Two corrugated cable conduits leave a cast housing on a moving machine through an open notch in its wall. This part closes the notch round them and holds them.

Depths count from the housing's cover face, where the notch is open until a hollow cover goes on, with a flat rim 3 mm wide.
- Notch: 38 mm wide, 72 mm deep, with a flat floor
- Wall: 8 mm thick, leaning outward by 1.5° as it goes deeper
- Rim: the wall's first 16 mm are thickened inward, to 14 mm in all on one housing and 12 mm on the other that takes this part; the radius under it ends 20 mm deep on the one and 19 mm on the other
- Outside: on the first housing a round tower of the casting rises from the wall close beside the notch, from 54 mm deep, with a foot radius that begins 50 mm deep; other raised parts begin at 60 mm or deeper
- Conduits: 28 mm over their ribs, centred in the width at depths of 19.5 and 52.5 mm, passing straight through the wall
- The conduits flex and tug as the machine moves; their pull must end here and not reach the wires inside.
- The part must stay in the notch by itself before the cover is fitted.
- Surroundings: dust, welding smoke, ozone from the arc and traces of grease
- 10,000 a year

The part has to seal, grip and stay put without hardware, so I make it as one rubber block with lips. Compression moulding gives the undercuts; a slide forms both conduit holes. The rubber is chloroprene (CR), which stands both the grease and the ozone. NBR stands the grease but not the ozone: stretched by 5.7% over the conduits, it would crack.

The block fills the notch's width of 38 mm and is 14 mm thick. It is 73 mm deep for the notch's 72 mm, so it stands 1 mm above the cover face, and the cover presses it down onto the floor. It has no lip at either of these ends: at 72 mm, a moulding that comes out 0.5 mm short would leave a gap of that size for dust, while at 73 mm it is still squeezed by 0.5 mm. Lips stand out 4 mm on both sides of the notch, inside and outside the wall. The gap between them is 7.6 mm for the 8 mm wall, so they pinch it. They lean by the same 1.5° as the wall and so bear evenly. The outer lips run from the cover face to 50 mm deep, the inner ones from 20 mm to the floor. Inner lips that started at 17 mm, just under the thick rim, would lie on the radius there, which would hold them off the wall; at 20 mm it has ended on both housings. The outer lips end where the tower's foot radius begins: at 57 mm, one would run up to 3 mm into the tower and couldn't lie flat. So the lips pinch the wall between them over 30 mm of the depth; above and below that, one lip alone covers the joint.

The holes are 26.5 mm for 28 mm conduits. The rubber bites between the ribs and takes the pull. That leaves 6.5 mm of rubber between the holes and 5.75 mm beside them.

The model is in FreeCAD.

```python
"""Grommet. x is the depth from the cover face, y runs across the notch, and z points out of the housing, from the middle of the 8 mm wall at the cover face. Chloroprene rubber; pushed into its notch from outside, against z, its inner lips snap behind the drafted wall. It bites into the ribs of both conduits and takes their pull; the cover closes the notch."""

import math
import FreeCAD as App
import Part
from FreeCAD import Vector

DRAFT = 1.5

CONDUIT_GRIP = 26.5
CONDUIT_PITCH = 33
GROMMET = (38, 72, 8)


def at_parting(distance):
    """How far the wall leans out at that depth."""
    return distance * math.tan(math.radians(DRAFT))


def layer(x0, x1, z0, z1, half):
    corners = [Vector(x, -half, z + at_parting(x)) for x, z in ((x0, z0), (x1, z0), (x1, z1), (x0, z1))]
    return Part.Face(Part.makePolygon(corners + corners[:1])).extrude(Vector(0, 2 * half, 0))


width, depth, wall = GROMMET
lip = wall / 2 - 0.2
part = layer(-1, depth, -wall / 2 - 3, wall / 2 + 3, width / 2)  # 1 mm proud, for the cover to press down
part = part.fuse(layer(0, 50, lip, wall / 2 + 3, width / 2 + 4))  # ends above the tower's foot radius
part = part.fuse(layer(20, depth, -wall / 2 - 3, -lip, width / 2 + 4))  # starts below the radius under the rim
for s in (-1, 1):
    part = part.cut(Part.makeCylinder(CONDUIT_GRIP / 2, 20, Vector(depth / 2 + s * CONDUIT_PITCH / 2, 0, -10)))

result = part.removeSplitter()
Part.show(result)
```
